Two stacked drawers, which drip salt buffer, and the mains electronics above them need a housing that joins the instrument's base to its cover, 1,500 times a year. From the bench below its middle (x across, y rearward, z up), the base's rim at z 31 is 220 mm wide from y -142 to 143, corners R35, with a 2.8 mm lip set in 1.6 mm and seats for 3.5 mm thread-forming screws at z 34, (±92, -40) and (±25, 120); the cover's rim is 238 mm wide from y -150 to 153.5, corners R43, and rises rearward at 7° through z 172 at y 0. Both rims bow forward at the front, to a radius of 1,100 mm. The drawer fronts are 162.4 mm wide and fill z 46.3 to 141.7, and the rear wall takes a 50 mm fan (x 33, z 156, screws 40 mm apart), a 27 x 31 mm inlet and a 12.8 x 19 mm switch (x -36 and -5, z 165) and two M3 cover screws (x ±67, z 183).

Injection moulding in PC-ABS V0 gives this large shape in one piece at 1,500 a year, and the resin insulates and resists flame round the mains inlet.

The two given rims make the 3 mm walls lean outward by 9 mm a side over 141 mm of height, about 3.7°. That is all the draft these walls need. The front opening and the holes behind lie across this pull, so slides form them.

The opening is 164.4 x 97.7 mm, which leaves about 1 mm beside the drawer fronts. A return runs inward from its edge to y -126 and stiffens the wall that the opening weakens. The fan's grille has slots 3.2 mm high, too narrow for a finger. Inlet and switch holes are 0.3 to 0.4 mm larger than their bodies.

At the bottom, a rebate fits round the base's lip with 0.2 mm to spare. Four bosses 13 mm high take the base's screws, each tied to the wall by a rib. Small flats seat the cover screws' heads on the leaning rear wall.

The model, in CadQuery:

```python
"""Shell. Places on the rear wall are as seen from behind, so their x runs the other way."""

from math import hypot, radians, tan
import cadquery as cq

WALL = 3
DRAFT = 1
LEAST_DRAFT = 0.6
PILOT_35 = 2.8
BASE_Z = 31
BOW = 1100
FOOT = (BASE_Z, 0, 110, -142, 143, 35)
SEAM = (172, tan(radians(7)), 119, -150, 153.5, 43)
SEAT_Z = BASE_Z + 3
SHELL_SCREWS = [(-92, -40), (92, -40), (-25, 120), (25, 120)]
OPENING_W, OPENING_H, OPENING_Z, TUNNEL_Y = 164.4, 97.7, 93.6, -126
REAR_Z, LEAN = 156, (SEAM[4] - FOOT[4]) / (SEAM[0] + SEAM[1] * SEAM[4] - BASE_Z)
REAR = cq.Plane((0, FOOT[4] + (REAR_Z - BASE_Z) * LEAN, REAR_Z), (-1, 0, 0), (0, 1, -LEAN))
MAINS_UP = 9  # inlet and switch stand this far above the fan's middle
INLET_X, INLET_W, INLET_H, SWITCH_X, SWITCH_W, SWITCH_H = 36, 27, 31, 5, 12.8, 19
FAN_X = -33
FAN = 50
FAN_HOLES = 40
COVER_LUGS = [REAR.toWorldCoords((x, 27, -0.3)) for x in (-67, 67)]


def prism(width, length, z0, z1, radius=0, draft=DRAFT):
    """A drafted block, width x length at z0, that narrows toward z1."""
    outline = cq.Sketch().rect(width, length)
    if radius:
        outline = outline.vertices().fillet(radius).reset()
    plane = cq.Plane((0, 0, z0), (1, 0, 0), (0, 0, z1 - z0))
    return cq.Workplane(plane).placeSketch(outline).extrude(abs(z1 - z0), taper=draft)


def peg(d, z0, z1, draft=DRAFT):
    """A drafted boss or core pin that stands on z0 and is d across at its tip, z1."""
    foot, way, h = cq.Vector(0, 0, z0), cq.Vector(0, 0, z1 - z0), abs(z1 - z0)
    if draft:
        solid = cq.Solid.makeCone(d / 2 + h * tan(radians(draft)), d / 2, h, foot, way)
    else:
        solid = cq.Solid.makeCylinder(d / 2, h, foot, way)
    return cq.Workplane(obj=solid)


def bore(d, mouth, end):
    """A cored hole that narrows from its mouth, d across at half its depth."""
    return peg(d - abs(end - mouth) * tan(radians(LEAST_DRAFT)), mouth, end, LEAST_DRAFT)


def section(row, inset=0, lift=0):
    """A housing outline: bowed front, straight sides and rear, round corners."""
    z, slope, half, front, rear, corner = row
    half, front, rear, k = half - inset, front + inset, rear - inset, hypot(1, slope)
    ends = front + half**2 / (2 * BOW)
    outline = (
        cq.Workplane("XY")
        .moveTo(-half, ends * k)
        .threePointArc((0, front * k), (half, ends * k))
        .lineTo(half, rear * k)
        .lineTo(-half, rear * k)
        .close()
        .val()
    )
    outline = outline.fillet2D(corner - inset, outline.Vertices())
    return outline.moved(cq.Location(cq.Plane((0, 0, z + lift), (1, 0, 0), (0, -slope, 1))))


def layer(row, *levels):
    """A solid through outlines of one row at several (inset, lift)."""
    return cq.Workplane(obj=cq.Solid.makeLoft([section(row, *level) for level in levels], True))


def hull(inset=0):
    return cq.Workplane(obj=cq.Solid.makeLoft([section(FOOT, inset), section(SEAM, inset)], True))


def tunnel():
    """The outside of the return round the drawer opening."""
    return (
        prism(OPENING_W + 2 * WALL + 1, 100, BASE_Z, OPENING_Z + OPENING_H / 2 + WALL, draft=LEAST_DRAFT)
        .translate((0, TUNNEL_Y - 50, 0))
        .faces(">Z")
        .edges("|Y")
        .fillet(7)
    )


def opening():
    grown = 2 * 50 * tan(radians(LEAST_DRAFT))
    return (
        prism(OPENING_W + grown, OPENING_H + grown, 195, 120, 6, LEAST_DRAFT)
        .rotate((0, 0, 0), (1, 0, 0), 90)
        .translate((0, 0, OPENING_Z))
    )


def rear_openings():
    """Inlet, switch, fan screws and fan grille."""
    s = (
        cq.Sketch()
        .push([(FAN_X, (i - 3.5) * 5.5) for i in range(8)])
        .rect(FAN, 3.2)
        .reset()
        .push([(FAN_X, 0)])
        .circle(FAN / 2 - 2, mode="i")
        .reset()
        .push([(FAN_X + i * FAN_HOLES / 2, j * FAN_HOLES / 2) for i in (-1, 1) for j in (-1, 1)])
        .circle(2.6)
        .reset()
        .push([(INLET_X, MAINS_UP)])
        .rect(INLET_W + 0.3, INLET_H + 0.4)
        .reset()
        .push([(SWITCH_X, MAINS_UP)])
        .rect(SWITCH_W + 0.3, SWITCH_H + 0.4)
        .reset()
    )
    start = cq.Location((0, -WALL, 0)) * cq.Location(REAR) * cq.Location((0, 0, -WALL / 2))
    through = cq.Vector(0, 2 * WALL, 0)
    return cq.Workplane("XY").newObject(
        [cq.Solid.extrudeLinear(face.moved(start), through) for face in s.faces().vals()]
    )


sill = OPENING_Z - OPENING_H / 2 - WALL
room = hull(WALL).cut(tunnel())
for x, y in SHELL_SCREWS:  # bosses tied to the wall
    way = 90 if y > 0 else 0 if x > 0 else 180
    boss = peg(7, SEAT_Z, SEAT_Z + 13).union(prism(30, 2.2, SEAT_Z, SEAT_Z + 13).translate((15, 0, 0)))
    room = room.cut(boss.rotate((0, 0, 0), (0, 0, 1), way).translate((x, y, 0)))
    room = room.union(bore(PILOT_35, SEAT_Z + 13, SEAT_Z).translate((x, y, 0)))

p = (
    hull()
    .cut(room)
    .cut(opening())
    .cut(layer(FOOT, (1.4, 0), (1.5, SEAT_Z - BASE_Z)))  # rebate for the base's lip
    .cut(
        layer(FOOT, (WALL, 0), (WALL + 0.2, sill - BASE_Z)).intersect(
            prism(OPENING_W, 50, BASE_Z, sill).translate((0, TUNNEL_Y, 0))
        )
    )
    .cut(rear_openings())
)
screw_hole = peg(7, 1, 0).union(peg(3.8, 0, -WALL, 0)).rotate((0, 0, 0), (1, 0, 0), -90)
for lug in COVER_LUGS:  # spot-faced screw holes
    p = p.cut(screw_hole.translate(lug))

result = p
```
